End plate of a prosthetic hand's gearbox, 800 a year. The datum is the gearbox axis and the plate's upper face, which lies on the hand's frame. Above, it closes a steel can of 24.6 mm bore, in which a 17.4 mm carrier turns. On the axis it holds a flanged ball bearing, 9 mm in diameter, flange below, loaded with 133 N. At (1.07, 16.56) mm it holds a bronze bush of 6.98 mm outside and 3.5 mm length, with up to 550 N that reverses. Two 3 mm dowels rise 3 mm from the frame at (±11.5, 13.5), and their spacing may be 0.2 mm out. M2 screws pass at (16, 8), (−14, 8) and (±14, −8.5). A cover fits below, set by two 2 mm dowels at (±6.4, −3.8); its rim runs at 15.6 mm round the bush.

Bearing and bush carry a gear pair, so their distance of 16.6 mm matters most. The plate is milled from 6061-T6, and both seats, the spigot and the holes for the frame's dowels are cut in one set-up.

It is 3.5 mm thick, the length of the bush. The bearing's flange rests on the lower face and takes thrust; its 9.02 mm seat and the 7 mm bush hole are sized for bonding, which doesn't squeeze either part.

The spigot is 24.68 mm across and 2.5 mm high, a press fit in the can. Its 19.4 mm bore clears the carrier by 1 mm.

The frame's dowels take the reversing load, not the screws: 550 N on 3 × 3 mm is 61 MPa. One enters a 3.02 mm hole. The other has a slot, 3.5 mm long and pointing at the first, which absorbs 0.25 mm of spacing error. The outline follows the cover's rim and the screws.

The part in CadQuery (millimetres):

```python
"""Gear plate. Closes the reducer, and carries its output bearing and the pinion shaft's bush"""

import math
import cadquery as cq

SLIP = 0.02  # play of a locating seat, or of one that is bonded with retaining compound
RUN = 0.04  # play of a dowel across its slot
LEAD = 0.3
M2_CLEAR = 2.2
SPIGOT_PRESS = 0.08
DOWEL_D = 2
DOWEL_HOLE = 2.6
DRIVE = (-2.5, 45)
FINGER_PIVOT = (-22.5, 80)
SECTOR_M = 0.7
SECTOR_Z = 68
PINION_Z = 12
SPUR_M = 0.4
WHEEL_Z = 68
SPUR_Z = 15
SECTOR_CENTRES = SECTOR_M * (SECTOR_Z + PINION_Z) / 2
SPUR_CENTRES = SPUR_M * (WHEEL_Z + SPUR_Z) / 2
CAN_D = 27
CAN_SEAT = 24.6
CAN_SPIGOT = 2.5
CARRIER_D = 17.4
GEAR_PLATE_T = 3.5
BEARING_D = 9
FAR_JOURNAL = 5
FLANGE_SCREWS = [(14, -8.5), (9.5, 13), (-9.5, 13), (-14, -8.5)]  # from the drive's axis
COVER_SCREWS, GEAR_DOWELS = [(16, 8), (-14, 8)], [(6.4, -3.8), (-6.4, -3.8)]  # from the drive's axis
FRAME_DOWELS = [(11.5, 13.5), (-11.5, 13.5)]
FRAME_DOWEL_D = 3
DOWEL_SLOT_L, DOWEL_SLOT_W = 3.5, FRAME_DOWEL_D + RUN
GEAR_PLATE_SCREWS = [FLANGE_SCREWS[0], FLANGE_SCREWS[3]]
WHEEL_ROOM = 14.4
GEAR_WALL = 1.2


def polar(r, angle, centre=(0, 0)):
    return centre[0] + r * math.cos(math.radians(angle)), centre[1] + r * math.sin(math.radians(angle))


def bearing_to(a, b):
    """The direction from a to b."""
    return math.degrees(math.atan2(b[1] - a[1], b[0] - a[0]))


def rel(point, origin):
    return point[0] - origin[0], point[1] - origin[1]


SPAN = math.dist(FINGER_PIVOT, DRIVE)
PINION = polar(SECTOR_CENTRES, bearing_to(FINGER_PIVOT, DRIVE) + math.degrees(math.acos((SPAN**2 + SECTOR_CENTRES**2 - SPUR_CENTRES**2) / (2 * SPAN * SECTOR_CENTRES))), FINGER_PIVOT)
PINION_ON_DRIVE = rel(PINION, DRIVE)


def belt(circles):
    """The outline of a belt that is laid round the circles."""
    ways = [bearing_to(a, b) - math.degrees(math.asin((b[2] - a[2]) / math.dist(a[:2], b[:2]))) for a, b in zip(circles, circles[1:] + circles[:1])]
    x, y, r = circles[0]
    outline = cq.Workplane("XY").moveTo(*polar(r, ways[-1] - 90, (x, y)))
    for k, (x, y, r) in enumerate(circles):
        come, go, after = ways[k - 1], ways[k], circles[(k + 1) % len(circles)]
        turn = (go - come) % 360
        outline = outline.threePointArc(polar(r, come + turn / 2 - 90, (x, y)), polar(r, go - 90, (x, y)))
        outline = outline.lineTo(*polar(after[2], go - 90, after))
    return outline.close()


def bore(d, low, high, below=LEAD, above=LEAD):
    """A hole from low to high with a lead-in at its mouths."""
    wall = [*([(d / 2 + below, low)] if below else []), (d / 2, low + below), (d / 2, high - above), *([(d / 2 + above, high)] if above else [])]
    return cq.Workplane("XZ").polyline([(0, low), *wall, (0, high)]).close().revolve(360, (0, 0), (0, 1))


FAR_BUSH_D = FAR_JOURNAL + 2
GEAR_TOP = [(*COVER_SCREWS[0], 3.2), (*PINION_ON_DRIVE, WHEEL_ROOM + GEAR_WALL), (*COVER_SCREWS[1], 3.2)]
GEAR_PLATE = [*GEAR_TOP, (*GEAR_PLATE_SCREWS[1], 2.5), (0, 0, CAN_D / 2 + 0.5), (*GEAR_PLATE_SCREWS[0], 2.5)]
SPIGOT_BORE = CARRIER_D + 2


def dowel_slot():
    return (
        cq.Workplane("XY")
        .center(*FRAME_DOWELS[1])
        .slot2D(DOWEL_SLOT_L, DOWEL_SLOT_W, bearing_to(*FRAME_DOWELS))
        .extrude(-GEAR_PLATE_T)
    )


spigot = (
    cq.Workplane("XY")
    .circle((CAN_SEAT + SPIGOT_PRESS) / 2)
    .circle(SPIGOT_BORE / 2)
    .extrude(CAN_SPIGOT)
    .faces(">Z")
    .edges(cq.selectors.RadiusNthSelector(-1))
    .chamfer(LEAD)
)
screw_holes = (
    cq.Workplane("XY")
    .pushPoints(COVER_SCREWS + GEAR_PLATE_SCREWS)
    .circle(M2_CLEAR / 2)
    .extrude(-GEAR_PLATE_T)
)
gear_dowel_holes = (
    cq.Workplane("XY", origin=(0, 0, -GEAR_PLATE_T))
    .pushPoints(GEAR_DOWELS)
    .circle(DOWEL_D / 2)
    .extrude(DOWEL_HOLE)
)

slot_x, slot_y = FRAME_DOWELS[1]
slot_mouth = cq.selectors.BoxSelector(
    (slot_x - DOWEL_SLOT_L, slot_y - DOWEL_SLOT_L, -0.1),
    (slot_x + DOWEL_SLOT_L, slot_y + DOWEL_SLOT_L, 0.1),
    boundingbox=True,
)

plate = (
    belt(GEAR_PLATE)
    .extrude(-GEAR_PLATE_T)
    .union(spigot)
    .cut(bore(BEARING_D + SLIP, -GEAR_PLATE_T, 0, LEAD, 0))
    .cut(bore(FAR_BUSH_D, -GEAR_PLATE_T, 0, LEAD, 0).translate((*PINION_ON_DRIVE, 0)))
    .cut(screw_holes)
    .cut(bore(FRAME_DOWEL_D + SLIP, -GEAR_PLATE_T, 0, 0, LEAD).translate((*FRAME_DOWELS[0], 0)))
    .cut(dowel_slot())
    .edges(slot_mouth)
    .chamfer(LEAD)
    .cut(gear_dowel_holes)
)

result = plate
```
